- The turning member of a machine tool's ball screw: it moves a nut pair 10 mm a turn, right hand, one start.
- Nominal diameter 50 (ISO 3408). Balls of 6.35 run on a 50.8 circle, and 84 of them share the thrust.
- The nut pair is 170 long, with a wiper flush with each end. It needs 200 of stroke with both wipers on the full crest.
- Room for 450 of length.
- The nuts are wound on from an end, and the shaft pushes out the sleeve that holds their balls.
- The customer turns journals of up to 40 across on the ends.
- Working thrust 10 kN, peaks 45 kN; lead grade 7.
- The shop has no thread grinder or roller, and can't cut hardened steel.
- 3,000 a year, in grease and some coolant mist.

At the 45 kN peak each ball presses with 45,000 / (84 × 0.707) = 760 N, so the race needs a hard skin. The customer's journals need a core that still turns. Nitrided 31CrMoV9 gives both: the skin is about 0.6 deep and follows the groove, whose root is 44.4 across, so a 40 mm journal lies in soft steel.

Nitriding also keeps the form of a groove cut beforehand, and here nothing can correct it afterwards. The bar is turned and grooved against a tailstock, which uses the 6 mm centre hole in one end. The groove is first only roughed; the bar is then stress-relieved, hotter than it will be nitrided but below its tempering heat, so that it doesn't warp later, and the groove is cut to size last. It is then nitrided, ground on its crest and polished.

The groove is a gothic arch of radius 3.3, with shoulders rounded at 0.9. It runs from end to end, so that the nuts can be wound on from either. Chamfers of 2.5, nearly the groove's depth, lead the shaft in under the balls.

Nuts, stroke and chamfers need 375; the length is 450, all the room there is. That leaves 75, into which the customer has to fit both journals. An angular contact bearing of 40 bore is 18 wide, so one at each end takes 36, and 39 remain for a nut and a drive. A length of 400 would leave only 25, which is 11 too little for the bearings alone.

CAD program (CadQuery, mm):

```python
"""Shaft."""

from math import atan, cos, hypot, pi, radians, sin, sqrt, tan
import cadquery as cq

SHAFT_D, SHAFT_L, LEAD = 50, 450, 10  # the length includes 75 for the customer's journals
SHAFT_CHAMFER, MARK_D = 2.5, 2
CENTRE_D = 6  # 60 degree centre hole in the far end
BALL_D = 6.35
BALL_CIRCLE = 50.8
GROOVE_R, CONTACT_ANGLE = 3.3, 45  # gothic arch
PLAY = 0.04  # of one nut along the shaft, set by the grade of its balls
SHOULDER_R, SHOULDER_RISE = 0.9, 0.05  # the groove's rounded edges begin at 71 degrees, and would run out this far beyond the land
LEAD_ANGLE = atan(LEAD / (pi * BALL_CIRCLE))  # radians
ARCH = (GROOVE_R - BALL_D / 2) * sin(radians(CONTACT_ANGLE))  # a flank's centre lies off the ball's, radially
ARCH_SIDE = ARCH - PLAY / 4  # and sideways


def groove():
    """One turn of the gothic arch with its rounded edges, swept from half a turn before the x axis to half a turn after."""
    flank_x = BALL_CIRCLE / 2 + ARCH
    rim = SHAFT_D / 2 + SHOULDER_RISE
    bottom = flank_x - sqrt(GROOVE_R**2 - ARCH_SIDE**2)

    # the rounded edge touches the rim and the flank
    shoulder_x = rim - SHOULDER_R
    shoulder_y = sqrt((GROOVE_R + SHOULDER_R) ** 2 - (flank_x - shoulder_x) ** 2) - ARCH_SIDE
    share = GROOVE_R / hypot(shoulder_x - flank_x, shoulder_y + ARCH_SIDE)
    touch = (
        flank_x + share * (shoulder_x - flank_x),
        -ARCH_SIDE + share * (shoulder_y + ARCH_SIDE),
    )

    # square to the helix (x is the radius)
    square = cq.Plane(origin=(0, 0, 0), xDir=(1, 0, 0), normal=(0, -cos(LEAD_ANGLE), -sin(LEAD_ANGLE)))
    return (
        cq.Workplane(square)
        .moveTo(rim + 1, 0)
        .lineTo(rim + 1, (LEAD - 0.5) / 2)
        .lineTo(rim, (LEAD - 0.5) / 2)
        .lineTo(rim, shoulder_y)
        .tangentArcPoint(touch, relative=False)
        .tangentArcPoint((bottom, 0), relative=False)
        .mirrorX()
        .sweep(cq.Wire.makeHelix(LEAD, LEAD, BALL_CIRCLE / 2), isFrenet=True)
        .rotate((0, 0, 0), (0, 0, 1), 180)
        .translate((0, 0, -LEAD / 2))
    )


turn = groove()
shaft = (
    cq.Workplane("XZ")
    .polyline([
        (0, MARK_D / 2),
        (MARK_D / 2, 0),
        (SHAFT_D / 2 - SHAFT_CHAMFER, 0),
        (SHAFT_D / 2, SHAFT_CHAMFER),
        (SHAFT_D / 2, SHAFT_L - SHAFT_CHAMFER),
        (SHAFT_D / 2 - SHAFT_CHAMFER, SHAFT_L),
        (CENTRE_D / 2, SHAFT_L),
        (0, SHAFT_L - CENTRE_D / 2 / tan(radians(30))),
    ])
    .close()
    .revolve(360, (0, 0), (0, 1))
)
for z in range(0, SHAFT_L + 1, LEAD):
    shaft = shaft.cut(turn.translate((0, 0, z)))

result = shaft
```
